- A raised blue plate on the outside of a toy robot's left thigh, wrapping round to the front.
- Datum: y backward from the robot's middle, z above the floor, x outward from the robot's centre.
- Its seat is the skin of the outer thigh shell, a curved surface supplied as data. The shell's seam is at x 39.
- Holes in the skin for locating it: 3.07 mm at (y −13, z 139) and (y −4, z 161), running inward along x.
- A screw well, 5.7 mm wide, at (y −3.4, z 135) must stay open: the thigh is screwed shut after this plate is on.
- The moving knee cover below reaches z 129 and swings about 6°.
- It gets knocked and dropped, but carries no working load.
- One per robot, 100,000 robots a year.

The order of assembly shapes the lower edge. The thigh's screws go in last, so the outline runs diagonally past the well and leaves it about 1 mm clear. The same edge, at z 130 and above, follows the knee cover below at a distance.

The plate is 2.4 mm thick ABS, moulded in blue. It follows the thigh with a 0.15 mm gap for cement, and a central panel stands about 1 mm higher for relief. At the front it ends at x 41, 2 mm short of the seam, so that it lies on one shell only and doesn't bridge the joint.

Two tapered pegs, 23.8 mm apart, locate it; the wide spacing keeps it from sitting crooked. Pegs, plate and panel all draw along x, so a simple mould does, with its parting along the hollow face.

CAD program (FreeCAD, mm):

```python
"""Left thigh armour."""

import math
import FreeCAD as App
import Part
from FreeCAD import Vector

DRAFT = math.tan(math.radians(1.5))
FINE_DRAFT = math.tan(math.radians(0.6))  # bosses, ribs and bores
GAP = 0.15  # under an armour plate
ARMOUR = 2.4
PEG_D, PEG_LENGTH = 3.2, 4.5


def polar(r, angle, centre=(0, 0)):
    return (centre[0] + r * math.cos(math.radians(angle)), centre[1] + r * math.sin(math.radians(angle)))


def heading(a, b):
    return math.degrees(math.atan2(b[1] - a[1], b[0] - a[0]))


def beside(path, by):
    """An open path moved to its right."""
    ways = [heading(a, b) for a, b in zip(path, path[1:])]
    turns = [(a, (b - a + 180) % 360 - 180) for a, b in zip(ways[:1] + ways, ways + ways[-1:])]
    return [polar(by / math.cos(math.radians(t / 2)), a + t / 2 - 90, p) for p, (a, t) in zip(path, turns)]


def grown(outline, by):
    ring = [outline[-1], *outline, outline[0]]
    sense = math.copysign(1, sum(p[0] * q[1] - q[0] * p[1] for p, q in zip(ring, ring[1:-1])))
    out = []
    for a, p, b, q in zip(ring, outline, ring[2:], beside(ring, by * sense)[1:-1]):
        convex = sense * math.sin(math.radians(heading(p, b) - heading(a, p))) > 0
        out.append((*q, max(p[2] + (by if convex else -by), 0.2) if len(p) > 2 and p[2] else 0))
    return out


def contour(outline, level):
    corners = []
    for a, p, b in zip([outline[-1], *outline], outline, [*outline[1:], outline[0]]):
        r, way = p[2], heading(a, p)
        turn = (heading(p, b) - way + 180) % 360 - 180
        back, sag = r * math.tan(math.radians(abs(turn) / 2)), r / math.cos(math.radians(turn / 2)) - r
        if r:
            arc = [polar(-back, way, p), polar(sag, way + turn / 2 + math.copysign(90, turn), p), polar(back, way + turn, p)]
        else:
            arc = [p]
        corners.append([Vector(level, q[0], q[1]) for q in arc])
    edges = []
    for corner, following in zip(corners, corners[1:] + corners[:1]):
        if len(corner) == 3:
            edges.append(Part.Arc(*corner).toShape())
        if (following[0] - corner[-1]).Length > 1e-6:
            edges.append(Part.makeLine(corner[-1], following[0]))
    return Part.Wire(edges)


def prism(outline, start, end, draft):
    """The outline extruded along the axis; it grows toward the end by draft."""
    wires = [contour(grown(outline, by), level) for level, by in [(start, 0), (end, draft * abs(end - start))]]
    return Part.makeLoft(wires, True, True)


def pin(at, root, tip, d, lead=0.4):
    """A drafted pin with a lead-in at its tip."""
    end = d - 2 * FINE_DRAFT * (root - tip)
    way = Vector(1, 0, 0)
    point = Part.makeCone(end / 2 - lead, end / 2, lead, Vector(tip, *at), way)
    shank = Part.makeCone(end / 2, d / 2, root - tip - lead, Vector(tip + lead, *at), way)
    return point.fuse(shank)


def evenly(points, measure, count):
    """count + 1 points along a fine run of points, at even steps of the measure."""
    run = [0]
    for step in measure:
        run.append(run[-1] + step)
    out = []
    for k in range(count + 1):
        s = run[-1] * k / count
        i = min(sum(r <= s for r in run), len(points) - 1)
        t = (s - run[i - 1]) / (run[i] - run[i - 1])
        out.append(tuple(u + (v - u) * t for u, v in zip(points[i - 1], points[i])))
    return out


def paces(curve, bend):
    """The steps along a plane curve, counted longer where it bends."""
    ways = [math.radians(heading(a, b)) for a, b in zip(curve, curve[1:])]
    return [math.hypot(math.dist(a, b), bend * ((w - v + math.pi) % math.tau - math.pi))
            for a, b, v, w in zip(curve, curve[1:], ways[:1] + ways, ways)]


class Skin:
    """The smooth outside of a link, on the +x side of its parting at mid.
    A row is (z, y from, to, x from, to, fullness, place of the crown); fullness 2 is an ellipse and 6 nearly square, a pair if the two sides differ.
    The end is (depth, fullness) for a dome."""

    def __init__(self, rows, end, mid):
        self.mid, self.end = mid, end
        self.rows = [(*r[:5], *(r[5] if isinstance(r[5], tuple) else (r[5], r[5])), r[6] if len(r) > 6 else (r[1] + r[2]) / 2) for r in rows]
        self.points, self.normals = self.net()

    def row(self, s):
        rows = self.rows
        rates = [[(v - u) / (b[0] - a[0]) for u, v in zip(a, b)] for a, b in zip(rows, rows[1:])]
        slopes = [rates[0], *([2 * p * q / (p + q) if p * q > 0 else 0 for p, q in zip(a, b)] for a, b in zip(rates, rates[1:])), rates[-1]]
        k = min(max(sum(r[0] <= s for r in rows) - 1, 0), len(rows) - 2)
        h = rows[k + 1][0] - rows[k][0]
        t = (s - rows[k][0]) / h
        return [(1 + 2 * t) * (1 - t) ** 2 * a + t * (1 - t) ** 2 * h * p + t * t * (3 - 2 * t) * b + t * t * (t - 1) * h * q
                for a, b, p, q in zip(rows[k], rows[k + 1], slopes[k], slopes[k + 1])]

    def closing(self):
        """The rows of the closed end, from its tip inward."""
        depth, power = self.end
        out = []
        for k in range(60):
            f = 0.15 + 0.85 * math.sin(math.radians(1.5 * k))
            r = self.row(self.rows[-1][0] - depth * (1 - (1 - f ** power) ** (1 / power)))
            towards = (r[7], r[7], self.mid, self.mid)
            out.append((r[0], *(c + (v - c) * f for v, c in zip(r[1:5], towards)), *r[5:]))
        return out

    def stations(self):
        a, b = self.rows[0][0], self.rows[-1][0] - self.end[0]
        fine = [*(self.row(a + (b - a) * k / 200) for k in range(201)), *self.closing()[::-1]]
        measure = paces([(r[0], (r[2] - r[1] + r[4] - r[3]) / 4) for r in fine], 9)
        return evenly(fine, measure, min(max(round(sum(measure) / 4), 20), 44))

    def net(self):
        """Points on the skin, with their outward normals."""
        first, last = self.rows[0][0], self.rows[-1][0]
        net = []
        for s, v0, v1, w0, w1, n0, n1, crown in self.stations():
            high, curve = w1 - self.mid, []
            for k in range(241):
                c, r = -math.cos(math.pi * k / 240), math.sin(math.pi * k / 240)
                half, n = (crown - v0, n0) if c < 0 else (v1 - crown, n1)
                size = (abs(c) ** n + abs(r) ** n) ** (-1 / n)
                curve.append((crown + (half - min(DRAFT * high, half / 4) * r * size) * c * size, high * r * size))
            net.append([Vector(self.mid + w, v, s - DRAFT * w * (2 * s - first - last) / (last - first))
                        for v, w in evenly(curve, paces(curve, (v1 - v0 + 2 * high) / 14), 24)])
        normals = []
        for i, line in enumerate(net):
            before, after = net[max(i - 1, 0)], net[min(i + 1, len(net) - 1)]
            normals.append([(after[j] - before[j]).cross(line[min(j + 1, 24)] - line[max(j - 1, 0)]).normalize() for j in range(25)])
        sense = math.copysign(1, normals[len(net) // 2][12].x)
        return net, [[n * sense for n in line] for line in normals]

    def __call__(self, wall=0):
        """The half as a solid, smaller by wall; it runs a little past the parting."""
        sections = []
        down = Vector(-0.2, 0, 0)
        for i, line in enumerate(self.points):
            points = [p - n * wall for p, n in zip(line, self.normals[i])]
            points = [points[0] * 2 - points[1] + down, *points, points[-1] * 2 - points[-2] + down]
            if i in (0, len(self.points) - 1):
                base = points[0]
                normal = (points[13] - base).cross(points[-1] - base).normalize()
                points = [p - normal * (p - base).dot(normal) for p in points]
            spline = Part.BSplineCurve()
            spline.interpolate(Points=points, Parameters=[float(k) for k in range(27)])
            sections.append(Part.Wire([spline.toShape(), Part.makeLine(points[-1], points[0])]))
        return Part.makeLoft(sections, True, False, False, 8)

    def reach(self, at):
        """The level at which a line along x leaves the skin."""
        line = Part.makeLine(Vector(self.mid, *at), Vector(self.mid + 60, *at))
        return max(v.X for v in line.common(self()).Vertexes)

    def through(self, outline, start):
        """The outline, from start beyond the parting right through the skin."""
        end = self.mid + max(abs(w - self.mid) for r in self.rows for w in r[3:5]) + 9
        return prism(outline, self.mid + start, end, -FINE_DRAFT)

    def relief(self, outline, height, start=-0.1):
        return self(-height).common(self.through(outline, start))

    def plate(self, outline, thickness, pegs, start):
        """Armour that lies on the skin, with the pegs that are cemented into it."""
        armour = self.relief(outline, GAP + thickness, start).cut(self(-GAP))
        return armour.multiFuse(self.pegs(pegs, thickness)).removeSplitter()

    def pegs(self, pegs, thickness):
        inside = self(-GAP - thickness / 2)
        pins = []
        for at in pegs:
            level = self.reach(at)
            pins.append(pin(at, level + 2 * PEG_LENGTH, level - PEG_LENGTH, PEG_D).common(inside))
        return pins


THIGH = Skin([
    (104, -22, 16, 25, 59, 4),
    (114, -25, 15.5, 25, 59, 4),
    (124, -30, 16, 22, 59, (4, 3)),
    (137, -32, 20, 16.5, 58, (3.6, 2.6)),
    (150, -32, 23, 13, 57, (3.4, 2.5)),
    (162, -31, 24, 17, 54, (3.8, 2.8)),
    (173, -28, 24, 17.5, 52, (3.8, 3)),
    (185, -23, 24, 17.5, 49, 3.4, 5)], end=(15, 2.5), mid=39)
THIGH_ARMOUR = [(-45, 133), (-27, 130, 2), (-12, 133, 3), (5, 146, 4), (6, 168, 4), (-3, 177, 2), (-15, 175, 2), (-22, 158, 2), (-28, 154, 1), (-45, 153)]
THIGH_PEGS, THIGH_ARMOUR_START = [(-13, 139), (-4, 161)], 2


def make_left_thigh_armour():
    armour = THIGH.plate(THIGH_ARMOUR, ARMOUR, THIGH_PEGS, THIGH_ARMOUR_START)
    raised = THIGH.relief([(-23, 137), (-12, 138), (1, 149), (1, 167), (-11, 170), (-16, 155), (-23, 150)], ARMOUR + 1.2).cut(THIGH(-1))
    return armour.fuse(raised).removeSplitter()


result = make_left_thigh_armour()
Part.show(result)
```
